A furnace lid on rear hinges must stop at 65°. At each end a stay fixed inside the lid reaches into the lower shell and catches under a rubber buffer. Sizes count from the hinge line, with the lid shut unless stated.

- Mounting: a flat steel land in the lid, 87 to 129 mm in front and 14 to 90 mm up.
- The stay leaves the lid by a notch from 90 to 126 mm in front.
- Buffer: level steel face, 20 mm across, centred 137 mm in front and 27 mm below. It must be met flat at 65°.
- The buffer's bracket starts 126 mm in front, in the stay's plane, and must be cleared throughout the swing.
- The rear wall's inner face is 13.5 mm in front.
- Sideways there is 16.5 mm from the land to a hot tray, which grows 1.7 mm nearer.
- Load: about 600 N on each stay as the lid lands, and 700 N with 300 N on the lid's handle, estimates to be tested.
- 80 a year.

The stay has to swing past the buffer's bracket and then catch under the buffer. I make it an arc about the hinge line, 123 mm in outer radius, so its gap to the bracket stays 3 mm all the way.

A hook 14 mm deep stands out from the arc's lower end. It is drawn turned by 65°, so its face lies level when it meets the buffer. The tail is cut off 16 mm in front of the hinge line, which leaves 2.5 mm to the rear wall with the lid shut.

Above the arc a straight shank rises to 84 mm and overlaps the land by 70 mm, for welding.

With the lid open, the buffer's push acts 104 mm from the lower end of that weld. On a 30 × 10 mm section the greater load gives 700 × 104 / 1500 = 49 MPa, low for S235. The flat shape is laser cut from 10 mm plate, tumbled, and coated with the lid. One pattern serves both ends.

CAD program (OpenSCAD, mm):

```openscad
// Lid stay.

$fn = 360;

SKIN = 1.5;
CORNER_R = 3;  // on cut plates
SPLIT_GAP = 8;
RIM_Z = SPLIT_GAP / 2;  // each shell's rim, above or below the hinge line
RIB_PLAY = 0.5;
LID_OPEN = 65;
// its outer radius, its top and its rear end count from the hinge line
STAY_T = 10;
STAY_W = 30;
STAY_R = 123;
STAY_HEAD = 84;
STAY_TAIL = 16;
STAY_STOP = 22;
STAY_STOP_T = 6;
STAY_HOOK = 14;
STAY_PLAY = 3;
STAY_BUFFER_H = 15;
STAY_REACH = STAY_R + STAY_PLAY + STAY_STOP;
STAY_STOP_DROP = RIM_Z + SKIN + RIB_PLAY + STAY_STOP_T;

module outline() {
    intersection() {
        union() {
            difference() {
                circle(STAY_R);
                circle(STAY_R - STAY_W);
            }
            rotate(LID_OPEN)
                translate([STAY_PLAY - STAY_REACH, -STAY_STOP_DROP - STAY_BUFFER_H - STAY_HOOK])
                    square([STAY_STOP + STAY_W / 2, STAY_HOOK]);
        }
        translate([-STAY_TAIL - 2 * STAY_R, -2 * STAY_R])
            square(2 * STAY_R);
    }
    translate([-STAY_R, 0])
        square([STAY_W, STAY_HEAD]);
}

module stay() {
    rotate([90, 0, 90])
        linear_extrude(STAY_T, center = true)
            // outer corners
            offset(r = CORNER_R) offset(delta = -CORNER_R)
                // inner corner, where the hook leaves the arc
                offset(r = -CORNER_R) offset(delta = CORNER_R)
                    outline();
}

stay();
```
